Please design the sheet that carries the control panel in a welding machine's nose. People read it standing, and the panel is only about 630 mm above the floor.

Heights are from the deck, depths rearward from the machine's front plane. Below, the front wall ends at height 385 in the front plane. Round the sheet lies a hood, 293.6 mm wide inside, its underside at 543.8, with 14 mm bevels at its top corners. The hood's edge will be trimmed to follow your sheet. A handle stands on the hood from depth 50, and the sheet should end ahead of it.

The panel weighs 0.3 kg: bezel 240 x 84, body 196 x 60 and 16 deep behind it, two 4.8 mm tapping screws 220 apart at mid-height. Expect pushes on knobs, and spatter. 100 needed yearly.

A low panel wants to look upward, but the handle limits how far the sheet may lean. I let it rise upright from 385 to a knee at 415 and then lean back 20°. Over its 137 mm slope the top moves back 47 mm. The sheet's thickness brings its rear edge to 48.8 mm, 1.2 mm short of the handle.

The knee is rolled to a 148 mm inner radius. The curve ends 26 mm up the slope, and the bezel's lower edge lies at 33 mm, so the panel sits on flat metal.

The sheet is 2 mm S235, the full 293.6 mm wide, so that it can be welded to the hood and the front wall and stiffen the nose. Its top corners are cut off for the hood's bevels. The panel's opening is 200 x 64 mm, 2 mm clear of the body all round and well covered by the bezel. Two 3.8 mm pilots take the tapping screws, so no nuts are needed behind.

The model, in build123d:

```python
"""Welder fascia. Leans back inside the hood, and carries the panel. x runs rearward, with the machine's front plane at x = -20; z is the height from the deck."""

import math
from dataclasses import dataclass
from build123d import *

ADD, CUT = Mode.ADD, Mode.SUBTRACT
FRONT = (-1, 0, 0)
NEAR = (0, -1, 0)
PITCH = {2.5: 0.45, 3: 0.5, 4: 0.7, 5: 0.8, 6: 1, 8: 1.25, 12: 1.75, 16: 1.5}
WELDER_W = 300
WELDER_H = 547
WELDER_BEVEL = 16
SKIN_T = 1.2
CHASSIS_T = 2
BEZEL = 20
BROW_Z = 385


def frame(origin, x, z):
    return Plane(origin, x_dir=x, z_dir=z).location


@dataclass
class Holes:
    """Like holes. Each place lies on the mouth and looks out of the material."""
    places: list
    d: float
    depth: float
    thread: float = 0  # tapped length; d is then the thread's size
    sink: float = 0  # countersink diameter
    bore: tuple = ()  # counterbore diameter and depth
    ream: bool = False
    fine: float = 0  # pitch, if not coarse

    @property
    def pitch(self):
        return self.fine or PITCH[self.d]

    @property
    def drill(self):
        return round(self.d - self.pitch, 2) if self.thread else self.d

    @property
    def seats(self):
        """Where the screws' heads come to lie."""
        drop = (self.sink - 2.24 * math.floor(self.d)) / 2 if self.sink else self.bore[1] if self.bore else 0
        return [at * Pos(0, 0, -drop) for at in self.places]


def drill(*groups):
    top, over = (Align.CENTER, Align.CENTER, Align.MAX), 0.2
    for holes in groups:
        with Locations(*[at * Pos(0, 0, over) for at in holes.places]):
            Cylinder(holes.drill / 2, holes.depth + over, align=top, mode=CUT)
            if holes.thread:
                Cylinder(holes.d / 2, holes.thread + over, align=top, mode=CUT)
            if holes.sink:
                Cone(holes.d / 2 - over, holes.sink / 2 + over, (holes.sink - holes.d) / 2 + 2 * over, align=top, mode=CUT)
            if holes.bore:
                Cylinder(holes.bore[0] / 2, holes.bore[1] + over, align=top, mode=CUT)


def outline_face(corners):
    """A face through (x, y) or (x, y, radius) corners."""
    with BuildSketch() as shape:
        Polygon(*[tuple(p[:2]) for p in corners], align=None)
        for p in corners:
            if len(p) > 2:
                fillet(shape.vertices().sort_by_distance((*p[:2], 0))[0], p[2])
    return shape.sketch


def prism(corners, start, end, plane=Plane.XY, mode=ADD):
    extrude(plane.offset(start) * outline_face(corners), end - start, dir=plane.z_dir, mode=mode)


def oblong(x0, x1, y0, y1, r=0):
    return [(x, y, r) if r else (x, y) for x, y in ((x0, y0), (x1, y0), (x1, y1), (x0, y1))]


def folded(path, t, r):
    """The section of a sheet bent to inner radius r. The path is its outer side and turns left."""
    points = [Vector(*p) for p in path]
    normals = [(b - a).normalized().rotate(Axis.Z, 90) for a, b in zip(points, points[1:])]
    inner = [p + (m + n) * (t / (1 + m.dot(n))) for p, m, n in zip(points, normals[:1] + normals, normals + normals[-1:])]
    side = lambda row, radius: [(p.X, p.Y, radius) if 0 < k < len(row) - 1 else (p.X, p.Y) for k, p in enumerate(row)]
    return side(points, r + t) + side(inner[::-1], r)


WELDER_IN = WELDER_W / 2 - SKIN_T
PILOT = 3.8
FASCIA_KNEE, FASCIA_LEAN, FASCIA_R = 415, 20, 148
FASCIA = Pos(-BEZEL, 0, FASCIA_KNEE) * Rot(0, FASCIA_LEAN, 0) * frame((0, 0, 0), NEAR, FRONT)
PANEL = FASCIA * Pos(0, 75)
PANEL_SCREWS = [PANEL * Pos(x, 0) for x in (-110, 110)]

half, run, corner = WELDER_IN - CHASSIS_T, (WELDER_H - SKIN_T - CHASSIS_T - FASCIA_KNEE) / math.cos(math.radians(FASCIA_LEAN)), WELDER_BEVEL
with BuildPart() as fascia:
    prism(folded([tuple((FASCIA * Pos(0, run)).position)[::2], (-BEZEL, FASCIA_KNEE), (-BEZEL, BROW_Z)], CHASSIS_T, FASCIA_R), -half, half, Plane.XZ)
    for side in (-1, 1):
        prism([(side * half, run - corner - 1), (side * half, run), (side * (half - corner), run)], -CHASSIS_T, 0, Plane(FASCIA), CUT)
    prism(oblong(-100, 100, -32, 32, 4), -CHASSIS_T, 0, Plane(PANEL), CUT)
    drill(Holes(PANEL_SCREWS, PILOT, CHASSIS_T))

result = fascia.part
```
